A floating heat sink on a transceiver port must be pressed evenly onto the module with 5 N or more; 400,000 clips a year, at -40 to +85 °C. In mm from port middle (x), mouth (y) and board (z): the sink's base is 13.9 wide, y 10.05 to 48.3, top z 11.1, or 11.25 on the 1.0 long ribs that cross it under each row of pins, rises 0.3 in use and must stop by 0.6; its pins stand within x ±5.3, y 14.5 to 44.3, with lanes 2.25 wide at x ±3.0. Anchors are roof straps at x ±4.0, y 9.25 to 9.95, underside z 10.1, 3.1 wide inside, and a 3.4 wide lance on the rear wall, y 48.7, z 5.4 to 6.3. The clip also carries a light pipe pair by 1.2 thick pegs: one along y at y 7.5, z 13.4, and two along x at y 50.3, z 5.9, outside pipes that reach x ±4.25. The next clip is 14.25 away.

Springs this short need a strong, thin strip: stainless 301, 0.15 mm thick, bent at 0.6 mm radius in a progressive die with slides.

The clip is a frame round the pins, 14.1 mm wide. Its long edges are turned up and in to stiffen the rails, which also stop the sink after 0.55 mm. Four fingers, 1.8 mm wide, press in line with the lanes, at y 13.2 and 43.8. The rear ones are longer, 3.8 against 2.6 mm, because the leg stiffens that end. I estimate 5.5 N on a module, to be tested; round notches ease the fingers' roots, though the outer front ones may yield locally once.

Two tongues, 2.9 mm wide, hook under the straps. The rear leg has a window whose sill catches behind the lance.

Three forks hold the pegs, with 1.3 mm bores and 1.0 mm throats. Slits behind them let the prongs spring open.

The part in CadQuery (millimetres):

```python
"""Clip."""

import cadquery as cq
from math import cos, radians, sin, tan

RELIEF = 0.3
PLAY, SLACK = 0.05, 0.1  # beside the face of a sheet, beside a cut edge
PORT_H = 8.95
LENGTH = 48.7
FLOOR = 0.5  # upper face of the floor
CEILING = FLOOR + PORT_H
BRIDGE_X, BRIDGE_Y, BRIDGE_L, BRIDGE_W, BRIDGE_H = 4.0, 9.6, 4.4, 0.7, 0.65  # straps that hold the hooks and stop the sink's nose
SNAP_Z, SNAP_W, SNAP_H = 6.7, 3.6, 2.0  # the window in a clip's leg
SINK_START = 10.05
SINK_MID = 29.4
CLIP_T, CLIP_W, CLIP_TOP, CLIP_FRONT = 0.15, 14.1, 11.95, 8.45
CLIP_R = 4 * CLIP_T  # spring strip bends no tighter
CLIP_Z, CLIP_BEND = CLIP_TOP - CLIP_T / 2, CLIP_T + CLIP_R
OPEN_W, OPEN_START, OPEN_END_W, GUSSET_L, NOTCH_R = 12.1, 10.6, 8.8, 3.9, 0.25
OPEN_END = 47.6  # clear of the leg's bend
RAIL_START, RAIL_END, RAIL_X, RAIL_ANGLE, RAIL_LEG = 10.55, 46.4, 6.25, 150, 0.4
LIP_X, STEP_X, LIP_STEP, FOOT_W, FOOT_Z, CUT_END = 2.85, 2.35, 11.0, 0.5, 10.0, 9.4
HOOK_Z, HOOK_W = CEILING + BRIDGE_H - CLIP_T / 2, BRIDGE_L - 2 * (BRIDGE_H + SLACK)  # a tongue under the strap
FINGER_W, HUMP = 1.8, [(0, 0), (0.35, 0), (1.15, 0.8)]
HEELS = {OPEN_START: [(2.6, -1.06), (3.45, -0.15)],  # heel on the sink's base, tip
         OPEN_END: [(3.8, -0.7), (4.55, -0.05)]}  # longer, as the leg stiffens this end: the load is centred on the pad
FINGERS = [[(root + (u if root < SINK_MID else -u), CLIP_Z + v) for u, v in HUMP + heel] for root, heel in HEELS.items()]
APRON_Z, LEG_Z, TOE_X, TOE_W, TOE_Z = 8.6, 4.2, 2.7, 1.75, 2.6
EAR_REACH, FORK_Y, FORK_W, FORK_REACH, THROAT = 0.9, 7.5, 2.2, 0.7, 1.0
FORK_SLIT_X, FORK_SLIT_Y = 3.0, 9.2  # a slit from here to each fork lets its prongs spring
PIPE_X = 3.0
ENTRY_W = 2.5
PEG_D = 1.2
PEG_Y = 50.3
PEG_Z = 5.9
NOSE_Z = 13.4


def across(y):
    """The x-z plane at y; it extrudes toward the mouth."""
    return cq.Plane((0, y, 0), (1, 0, 0), (0, -1, 0))


def beside(x):
    """The y-z plane at x."""
    return cq.Plane((x, 0, 0), (0, 1, 0), (1, 0, 0))


def polar(start, length, angle):
    return start[0] + length * cos(radians(angle)), start[1] + length * sin(radians(angle))


def span(plane, u0, u1, v0, v1):
    """Sketches a rectangle between its edges."""
    return cq.Workplane(plane).moveTo((u0 + u1) / 2, (v0 + v1) / 2).rect(u1 - u0, v1 - v0)


def strip(plane, *line):
    """The section of bent strip about its middle line."""
    section = None
    for side in (line, line[::-1]):  # out along one face, back along the other
        points = [cq.Vector(*p) for p in side]
        runs = [(b - a).normalized() for a, b in zip(points, points[1:])]
        lefts = [cq.Vector(-d.y, d.x) * (CLIP_T / 2) for d in runs]
        if section is None:
            start = points[0] + lefts[0]
            section = cq.Workplane(plane).moveTo(start.x, start.y)
        for i, corner in enumerate(points[1:-1]):
            setback = (CLIP_R + CLIP_T / 2) * tan(runs[i].getAngle(runs[i + 1]) / 2)
            a = corner - runs[i] * setback + lefts[i]
            b = corner + runs[i + 1] * setback + lefts[i + 1]
            section = section.lineTo(a.x, a.y).tangentArcPoint((b.x, b.y), relative=False)
        a, b = points[-1] + lefts[-1], points[-1] - lefts[-1]
        section = section.lineTo(a.x, a.y).lineTo(b.x, b.y)
    return section.close()


def fork(plane, width, root, reach):
    """Two prongs along +u that snap round a peg at the origin."""
    prongs = (
        cq.Sketch()
        .push([((reach - root) / 2, 0)]).rect(reach + root, width)
        .reset().vertices(">X").fillet(width / 5)
        .reset().circle(PEG_D / 2 + PLAY, mode="s")
        .push([(reach / 2, 0)]).rect(reach, THROAT, mode="s")
        .reset().push([(reach - SLACK, 0)]).trapezoid(PEG_D, 2 * SLACK, 60, angle=90, mode="s")  # lead-in
        .reset()
    )
    return cq.Workplane(plane).placeSketch(prongs).extrude(CLIP_T / 2, both=True)


z, front, back, edge = CLIP_Z, CLIP_FRONT + CLIP_T / 2, LENGTH + CLIP_T / 2, CLIP_W / 2
ear, foot = PIPE_X + ENTRY_W / 2 + SLACK + CLIP_T / 2, edge - FOOT_W
knee = HOOK_Z + CLIP_BEND
level = cq.Plane.XY((0, 0, z))

# half of the frame
clip = (
    cq.Workplane(level)
    .polyline([(0, FORK_Y + CLIP_BEND), (FORK_W / 2, FORK_Y + CLIP_BEND), (LIP_X - RELIEF, CUT_END), (LIP_X, CUT_END),
               (LIP_X, front + CLIP_BEND), (edge, front + CLIP_BEND), (edge, back - CLIP_BEND), (0, back - CLIP_BEND), (0, OPEN_END),
               (OPEN_END_W / 2, OPEN_END), (OPEN_W / 2, OPEN_END - GUSSET_L), (OPEN_W / 2, OPEN_START + GUSSET_L),
               (OPEN_END_W / 2, OPEN_START), (0, OPEN_START)])
    .close()
    .extrude(CLIP_T / 2, both=True)
)
clip = clip.cut(span(level, RAIL_X, edge, RAIL_START - RELIEF, RAIL_END + RELIEF).extrude(CLIP_T, both=True))
clip = clip.cut(  # round ends of the reliefs
    cq.Workplane(level)
    .pushPoints([(LIP_X - RELIEF / 2, CUT_END), (RAIL_X, RAIL_START - RELIEF / 2), (RAIL_X, RAIL_END + RELIEF / 2)])
    .circle(RELIEF / 2)
    .extrude(CLIP_T, both=True)
)
clip = clip.cut(  # notches beside the fingers
    cq.Workplane(level)
    .pushPoints([(PIPE_X + side * (FINGER_W / 2 + NOTCH_R), y) for y in HEELS for side in (-1, 1)])
    .circle(NOTCH_R)
    .extrude(CLIP_T, both=True)
)

# turned-over edge that stiffens the rail
setback = (CLIP_R + CLIP_T / 2) * tan(radians(RAIL_ANGLE / 2))
corner = (edge - CLIP_BEND + setback, z)
clip = clip.union(
    strip(across(RAIL_START), (RAIL_X, z), corner, polar(corner, setback + RAIL_LEG, RAIL_ANGLE))
    .extrude(RAIL_START - RAIL_END)
)

# spring fingers
for line in FINGERS:
    clip = clip.union(strip(beside(PIPE_X), *line).extrude(FINGER_W / 2, both=True))

# front lip
clip = clip.union(
    strip(beside(LIP_X), (front + CLIP_BEND, z), (front, z), (front, LIP_STEP)).extrude(edge - LIP_X)
)
# its lower edge and foot
clip = clip.union(span(across(front), STEP_X, foot - RELIEF, knee, LIP_STEP).extrude(CLIP_T / 2, both=True))
clip = clip.union(span(across(front), foot, edge, FOOT_Z, LIP_STEP).extrude(CLIP_T / 2, both=True))

# hook, whose shoulders meet the roof's strap
clip = clip.union(
    strip(beside(STEP_X), (front, knee), (front, HOOK_Z), (BRIDGE_Y + BRIDGE_W / 2 - PLAY, HOOK_Z))
    .extrude(foot - RELIEF - STEP_X)
)
clip = clip.cut(
    span("XY", STEP_X, edge, CLIP_FRONT + CLIP_BEND, SINK_START).extrude(knee)
    .cut(span("XY", BRIDGE_X - HOOK_W / 2, BRIDGE_X + HOOK_W / 2, CLIP_FRONT, SINK_START).extrude(knee))
)

# root of the front fork
clip = clip.union(
    strip("YZ", (FORK_Y + CLIP_BEND, z), (FORK_Y, z), (FORK_Y, z + CLIP_BEND)).extrude(FORK_W / 2)
)

# rear leg, with a window for the cover's lance
clip = clip.union(strip("YZ", (back - CLIP_BEND, z), (back, z), (back, APRON_Z)).extrude(edge))
clip = clip.union(span(across(back), 0, ear - CLIP_BEND, LEG_Z, APRON_Z).extrude(CLIP_T / 2, both=True))
clip = clip.union(
    span(across(back), TOE_X - TOE_W / 2, TOE_X + TOE_W / 2, TOE_Z, LEG_Z).extrude(CLIP_T / 2, both=True)
)
clip = clip.cut(
    cq.Workplane("XY", origin=(0, back, SNAP_Z)).box(SNAP_W, 2 * CLIP_T, SNAP_H).edges("|Y").fillet(SLACK)
)

# rear fork
clip = clip.union(
    strip(cq.Plane.XY((0, 0, PEG_Z)), (ear - CLIP_BEND, back), (ear, back), (ear, back + CLIP_BEND))
    .extrude(PEG_Z - LEG_Z, both=True)
)
clip = clip.union(
    fork(cq.Plane((ear, PEG_Y, PEG_Z), (0, 1, 0), (1, 0, 0)),
         2 * (PEG_Z - LEG_Z), PEG_Y - back - CLIP_BEND, EAR_REACH)
)
clip = clip.cut(
    cq.Workplane(across(LENGTH))
    .moveTo(edge, PEG_Z)
    .slot2D(2 * (edge - FORK_SLIT_X), RELIEF)
    .extrude(LENGTH - PEG_Y)
)

clip = clip.mirror("YZ", union=True)

# front fork
clip = clip.union(
    fork(cq.Plane((0, FORK_Y, NOSE_Z), (0, 0, 1), (0, -1, 0)), FORK_W, NOSE_Z - z - CLIP_BEND, FORK_REACH)
)
clip = clip.cut(cq.Workplane("XY").slot2D(2 * FORK_SLIT_Y, RELIEF, 90).extrude(NOSE_Z))

result = clip
```
